- Three live copper bars, 380 V, lie in the open slots of an insulating block. This part keeps them seated from the front.
- Datum: centre of the middle bar.
- Bars: 50 high, 10 thick, at heights -75, 0 and 75. They stand 0.5 mm proud of the block.
- Block: 25 wide, 246 high.
- Earthed M8 bolts, with washers 18 in diameter, pass through the block at heights ±37.5 and ±112.5 and pull with about 2 kN each.
- Short-circuit forces act up and down along the row of bars, and the slots take them.
- Keep 5.5 mm clearance and 6.3 mm creepage from bars to bolts and washers.
- Needed: 800 a year, indoors.

This is a clamp that must not conduct, so it is a plain strip of GPO-3, a glass polyester laminate. It covers the block's front, 25 x 246, with four 9 mm holes for the bolts.

Because the bars stand 0.5 mm proud, the strip presses on copper and not on the block. It is therefore bent. At each end the bolt pulls 12.5 mm outside the bar's edge: 2000 × 12.5 = 25 N m. In a section 25 wide and 10 thick that makes 25,000 / 417 = 60 MPa, which the laminate bears.

The thickness also insulates. From a bar up the strip's side and across to a washer is at least 10 + 3.5 = 13.5 mm of surface. Inside, 8.5 mm of air lies between a bar's edge and the bolt. The shortest surface is there too: 12.5 - 4.5 = 8 mm along the strip's back, from a bar's edge to the edge of the bolt's hole, where 6.3 mm is asked.

Sawing from 10 mm strip and drilling is all it needs; no moulded shape would do more here.

The model, in OpenSCAD:

```openscad
// Brace cap. The origin is on its back, 5 mm in front of the middle bar's centre; y runs up, z to the front.

$fn = 96;

CLEAR_M8 = 9;  // clearance hole, ISO 273
BUS_PITCH = 75;
BRACE_W = 25;
BRACE_H = 246;
BRACE_CAP_T = 10;
BRACE_BOLTS = [for (k = [-1.5, -0.5, 0.5, 1.5]) BUS_PITCH * k];
eps = 0.01;

// Cylinders along z.
module rod(d, z0, z1, at = [[0, 0]]) {
    for (p = at)
        translate([p[0], p[1], z0])
            cylinder(d = d, h = z1 - z0);
}

difference() {
    translate([-BRACE_W / 2, -BRACE_H / 2, 0])
        cube([BRACE_W, BRACE_H, BRACE_CAP_T]);
    rod(CLEAR_M8, -eps, BRACE_CAP_T + eps, [for (y = BRACE_BOLTS) [0, y]]);
}
```
